Background: a servo motor's rotor carries magnets on a steel hub, under a taut glass tape. This ring closes the front end of the magnets.

- The hub is 46 across. A collar on it, 49 across, is the datum; the magnets start 4.0 behind it.
- The magnets are 56.2 across outside. The tape, 0.3 thick, runs on over the ring for 3 and needs an even bed there.
- The stator's bore is 58.
- The ring must not short the magnets' flux.
- Each rotor is balanced by taking metal from this ring.
- It must stay tight up to 110 °C and 4500 rpm, and it has to pass along the whole hub to reach its place.
- 5,000 a year.

Brass does not carry the magnets' flux, is dense enough for small drillings to correct the balance, and cuts quickly. The ring is turned from tube.

Its outside is 56.2 mm, the same as the magnets, so the tape runs on without a step. Its length of 4 mm fills the space from the collar to the magnets.

The bore is 45.92 mm, a grip of 0.08 mm on the hub. Brass grows more than steel: from 20 to 110 °C the hub loses about 46 × 8×10⁻⁶ × 90 = 0.03 mm of that, and 0.05 mm stays. For assembly the ring is warmed by 120 K, which opens it by 0.11 mm, so it slides down the hub to the collar.

All four edges have a 0.5 mm chamfer. In the bore it leads the ring on to the hub.

CAD program (build123d, mm):

```python
"""End ring."""

from build123d import *

LEAD_IN = 0.5
HUB_D = 46
MAGNET_T = 5
MAGNET_BOND = 0.1
MAGNET_BORE = HUB_D + 2 * MAGNET_BOND
MAGNET_OD = MAGNET_BORE + 2 * MAGNET_T
END_RING_L = 4
END_RING_GRIP = 0.08
bore = HUB_D - END_RING_GRIP
outside = MAGNET_OD
length = END_RING_L
edge = LEAD_IN

with BuildPart() as part:
    with BuildSketch():
        Circle(outside / 2)
        Circle(bore / 2, mode=Mode.SUBTRACT)
    extrude(amount=length)
    if edge:
        chamfer(part.edges().filter_by(GeomType.CIRCLE), edge)

result = part.part
```
